Two inductive sensors tell a motorised water cannon where its tilt axis stands. They need a target on the turning sleeve. The pan axis uses the same target, so 2,000 a year.

The sleeve is 110 mm across. In the sensors' plane it has two radial M3 threads, 6.2 mm deep and 60° apart. The sensors have 8 mm faces, 67.1 mm from the axis and 34° apart, and sense steel up to 2 mm away. Tilt travels 120°. Both sensors must be on in mid-range, and one must go off 4° before each end. On pan a single sensor must change at 34° and at 180° from the middle.

Stop pins pass above the sensors' plane, by 5.5 mm on tilt and 5.05 mm on pan. Out to 66 mm from the axis, a gear case lies at least 5.3 mm below it. The target carries no load. Grease and some spray reach it.

The angles settle the length. Both sensors must stay on over 120 − 8 = 112° of travel and stand 34° apart, so the target spans 146°. That also puts its edges at 34° and 180° for pan, so one shape serves both axes.

It is an arc laser cut from 8 mm mild steel plate, which sensors see well, and then zinc plated. The thickness matches the 8 mm sensor face and leaves 1.5 mm to the pins above on tilt, 1.05 mm on pan, and 1.3 mm to the case below. The inner edge, of 55 mm radius, sits on the sleeve. The outer edge, of 66 mm, leaves a sensing gap of 1.1 mm.

Two M3 screws go in radially through the 11 mm depth. Their heads are countersunk, since a raised head would use up the gap. These holes run in the plate's plane, where the laser can't cut, so they are drilled in a jig.

The part in FreeCAD (millimetres):

```python
"""Switch cam."""

import math
import FreeCAD as App
import Part
from FreeCAD import Vector

SLEEVE_D = 110
CAM_R = 66
CAM_T = 8
CAM_SPAN = 146
CAM_SCREW = 3
CAM_SCREW_ANGLE = 30
CLEARANCE = {3: 3.4, 4: 4.5, 5: 5.5}


def polar(r, degrees, z=0):
    return Vector(r * math.cos(math.radians(degrees)), r * math.sin(math.radians(degrees)), z)


def cam_outline(z):
    half = CAM_SPAN / 2
    outer = [polar(CAM_R, a, z) for a in (-half, 0, half)]
    inner = [polar(SLEEVE_D / 2, a, z) for a in (half, 0, -half)]
    edges = [
        Part.Arc(*outer).toShape(),
        Part.LineSegment(outer[-1], inner[0]).toShape(),
        Part.Arc(*inner).toShape(),
        Part.LineSegment(inner[-1], outer[0]).toShape(),
    ]
    return Part.Face(Part.Wire(edges))


def screw_hole(angle):
    """A countersunk screw hole, running inward from just outside the round face."""
    over = 1
    start = polar(CAM_R + over, angle)
    inward = polar(-1, angle)
    depth = CAM_R - SLEEVE_D / 2 + 1
    sink_r = 1.12 * CAM_SCREW + over  # 90 degree countersink: as deep as its radius
    hole = Part.makeCylinder(CLEARANCE[CAM_SCREW] / 2, depth + over, start, inward)
    sink = Part.makeCone(sink_r, 0, sink_r, start, inward)
    return hole.fuse(sink)


cam = cam_outline(-CAM_T / 2).extrude(Vector(0, 0, CAM_T))
for side in (-1, 1):
    cam = cam.cut(screw_hole(side * CAM_SCREW_ANGLE))

result = cam.removeSplitter()
Part.show(result)
```
